- Surrounds the propeller of a pool cleaner, leads its jet into the outlet, and keeps fingers out from above.
- Datum: the tops of four posts at (±40, ±26) mm round the propeller's axis, each with a 2.7 mm hole.
- Propeller: 67 mm across, from 22 to 38 mm up; its screw's head ends at 41 mm.
- Guard vanes round the inlet, at 35 to 41 mm radius, end 15.5 mm up.
- Outlet funnel of the shell: begins 48 mm up with a bore of 75.6 mm, and widens upward.
- Flow: 20 m³/h upward, with as little loss as possible.
- No opening may exceed 8 mm.
- Sunlight falls in from above; the water is chlorinated.
- Make 12,000 a year.

Sun through the outlet rules out plain ABS, so this is ASA, moulded in one piece with its grille.

The bore is 70 mm at the top and opens slightly downward, which clears the propeller by about 1.8 mm and lets the core draw. The lowest 5 mm flare out to 74 mm for a smoother inlet. This lip stands 0.5 mm over the guard vanes, so no gap opens there. With a wall of 2.5 mm the top end is 75 mm across and enters the funnel by 4 mm.

The grille has four rings and twelve spokes of 1.5 mm. Rings 7 mm apart leave 5.5 mm between them at the top, well under 8, and about 71 % of the bore stays open. It is 4 mm deep for stiffness, and its underside lies 7 mm above the propeller's screw. With upright bars its 52 openings would grip the core, so each bar has 1° of draft a side, from 1.5 mm at the top to 1.36 mm at the underside.

Four ears carry hollow legs, 16 mm long, down to the posts. The screws' heads sit inside, on feet 3 mm thick, out of the flow.

CAD program (CadQuery, mm):

```python
"""Duct. z is up; the tops of the posts lie at z = 206."""

import math
import cadquery as cq

DRAFT = 1
CLEAR = {2.9: 3.2, 3.5: 3.9, 4.2: 4.6}
PUMP_POSTS = [(x, y) for x in (-40, 40) for y in (-26, 26)]
DUCT_FOOT = 206
DUCT_Z = 222
DUCT_R = 35
DUCT_WALL = 2.5
GRILLE_Z, GRILLE_T, GRILLE_RINGS, GRILLE_SPOKES, GRILLE_BAR = 258, 4, (8, 15, 22, 29), 12, 1.5


def slope(degrees):
    return math.tan(math.radians(degrees))


def peg(d, a, b, draft=DRAFT):
    """A round pin of diameter d at a, which narrows by its draft on the way to b."""
    a, b = cq.Vector(a), cq.Vector(b)
    length = (b - a).Length
    return cq.Workplane(obj=cq.Solid.makeCone(d / 2, d / 2 - length * slope(draft), length, a, b - a))


def turned(points):
    """A solid of revolution about z through points (radius, z)."""
    return cq.Workplane("XZ").polyline(points).close().revolve(360, (0, 0, 0), (0, 1, 0))


outer, low = DUCT_R + DUCT_WALL, GRILLE_Z - GRILLE_T
duct = turned([(DUCT_R + 2, DUCT_Z), (outer + 2, DUCT_Z), (outer + 0.4, DUCT_Z + 5), (outer, GRILLE_Z), (DUCT_R, GRILLE_Z), (DUCT_R + 0.4, DUCT_Z + 5)])

# The grille, with no opening wider than 5.5 at its top. Its bars narrow by their draft toward the underside, as the core draws downward
half, foot = GRILLE_BAR / 2, GRILLE_BAR / 2 - GRILLE_T * slope(DRAFT)
section = [(-foot, low), (foot, low), (half, GRILLE_Z), (-half, GRILLE_Z)]
bars = [turned([(r + across, z) for across, z in section]).val() for r in GRILLE_RINGS]
for start, end, turns in ((GRILLE_RINGS[0], DUCT_R + 1, range(0, 360, 360 // GRILLE_SPOKES)), (-GRILLE_RINGS[0], GRILLE_RINGS[0], (0, 90))):
    bar = cq.Workplane("YZ").workplane(offset=start).polyline(section).close().extrude(end - start)
    bars += [bar.rotate((0, 0, 0), (0, 0, 1), turn).val() for turn in turns]
duct = duct.union(cq.Workplane("XY").newObject(bars))

# ears, whose legs stand on the four posts
inside = cq.Workplane("XY", origin=(0, 0, DUCT_Z)).circle(DUCT_R + 2.5).extrude(3)
for x, y in PUMP_POSTS:
    ear = (
        cq.Workplane("XY", origin=(x * 0.9, y * 0.9, DUCT_Z))
        .slot2D(0.2 * math.hypot(x, y) + 12, 12, math.degrees(math.atan2(y, x)))
        .extrude(3)
        .cut(inside)
    )
    duct = duct.union(ear).union(peg(11.8, (x, y, DUCT_Z), (x, y, DUCT_FOOT)))

for x, y in PUMP_POSTS:
    duct = duct.cut(peg(7.8, (x, y, DUCT_Z + 3), (x, y, DUCT_FOOT + 3)))
duct = duct.cut(cq.Workplane("XY", origin=(0, 0, DUCT_FOOT)).pushPoints(PUMP_POSTS).circle(CLEAR[3.5] / 2).extrude(3))

result = duct
```
